Branches scrape along the edges of a vineyard tractor's roof. A rail on each edge should take the scraping and stiffen the thin sheet. Coordinates are y rearward and z up, in mm.

- The roof is 1.9 mm aluminium sheet, and the rail sits on top. The sheet's underside runs from (−1826, 1931) through corners at (−1480, 2168), radius 1300, and (−760, 2232), radius 4500, to the tail at (640, 2163).
- The rail's centre is 547 from the tractor's middle. There is room for 60 in width and 40 in height.
- At the front it butts against a plastic moulding at (−1826, 1931).
- A satellite antenna stands 700 from the middle at y 650. The rail's metal must stay 200 away from its axis. A plastic piece carries the rail's outline on to the tail.
- Sun, rain and washing. 40 a year.

The rail needs a smooth, closed section that follows a gently curved roof. I use rectangular tube in 6063-T6 aluminium, 50.8 × 31.75 mm with a 3.2 mm wall. It welds to the aluminium sheet, and its 8 mm corners let branches slide off. It lies on its broad side, which gives a wide seat for the welds and keeps it low.

One length is bent in a single plane. Its centre line is 17.8 mm above the sheet's underside, so the radii grow to about 1318 and 4518 mm. The turns are 29 and 8 degrees. With radii this large the wall neither buckles nor flattens, and the tube can be bent as it comes.

The front end is cut square to the slope, to meet the moulding. The rear end stops 230 mm short of the tail corner, at about y 410. That is some 270 mm from the antenna's axis, so the metal stays out of its way and the plastic piece does the rest.

The model, in OpenSCAD:

```openscad
// Roof rail. x = 0 is the rail's own centre, 547 from the tractor's middle; y and z are the tractor's.

$fn = 96;
eps = 0.01;

T2 = 1.9;
ROOF_LINE = [[-2112, 1700, 0], [-2100, 1742, 20], [-1480, 2168, 1300], [-760, 2232, 4500], [640, 2163, 30], [735, 2085, 30], [750, 1965, 0]];  // y, z, radius
WING_RUN = 333;
RAIL_W = 50.8;
RAIL_H = 31.75;
RAIL_WALL = 3.2;
RAIL_R = 8;
RAIL_END = 230;
BEND_STEPS = 64;

function along(start, angle, distance) =
    [start[0] + distance * cos(angle), start[1] + distance * sin(angle)];

function heading(start, end) = atan2(end[1] - start[1], end[0] - start[0]);

// A rounded rectangle, anticlockwise, centred on at.
function rectangle(width, height, radius, at = [0, 0]) = [
    for (c = [[1, 1, 0], [-1, 1, 90], [-1, -1, 180], [1, -1, 270]])
        for (i = [0 : $fn / 4])
            along([at[0] + c[0] * (width / 2 - radius), at[1] + c[1] * (height / 2 - radius)],
                  c[2] + 360 * i / $fn, radius)
];

// The stations [point, heading] round a corner where the roof turns downward.
function bend(before, corner, after) =
    let (
        a = heading(before, corner),
        b = heading(corner, after),
        r = corner[2],
        start = along(corner, a, -r * tan((a - b) / 2)),
        centre = along(start, a - 90, r)
    )
    [for (i = [0 : BEND_STEPS])
        let (h = a + (b - a) * i / BEND_STEPS)
        [along(centre, h + 90, r), h]];

// The roof's line under the rail, made longer at both ends by extra.
function rail_line(extra = 0) =
    let (
        front = heading(ROOF_LINE[1], ROOF_LINE[2]),
        rear = heading(ROOF_LINE[3], ROOF_LINE[4])
    )
    [
        [along(ROOF_LINE[1], front, WING_RUN - extra), front],
        each bend(ROOF_LINE[1], ROOF_LINE[2], ROOF_LINE[3]),
        each bend(ROOF_LINE[2], ROOF_LINE[3], ROOF_LINE[4]),
        [along(ROOF_LINE[4], rear, extra - RAIL_END), rear]
    ];

// Carries a section (x, height above the line) along the stations of a line in y and z.
module sweep(section, line) {
    n = len(section);
    last = len(line) - 1;
    polyhedron(
        points = [
            for (s = line) for (p = section)
                let (q = along(s[0], s[1] + 90, p[1]))
                [p[0], q[0], q[1]]
        ],
        faces = [
            [for (j = [n - 1 : -1 : 0]) j],
            for (i = [0 : last - 1]) for (j = [0 : n - 1])
                let (k = (j + 1) % n)
                [i * n + j, i * n + k, (i + 1) * n + k, (i + 1) * n + j],
            [for (j = [0 : n - 1]) last * n + j]
        ],
        convexity = 4
    );
}

module rail() {
    middle = [0, T2 + RAIL_H / 2];
    difference() {
        sweep(rectangle(RAIL_W, RAIL_H, RAIL_R, middle), rail_line());
        sweep(rectangle(RAIL_W - 2 * RAIL_WALL, RAIL_H - 2 * RAIL_WALL, RAIL_R - RAIL_WALL, middle),
              rail_line(eps));
    }
}

rail();
```
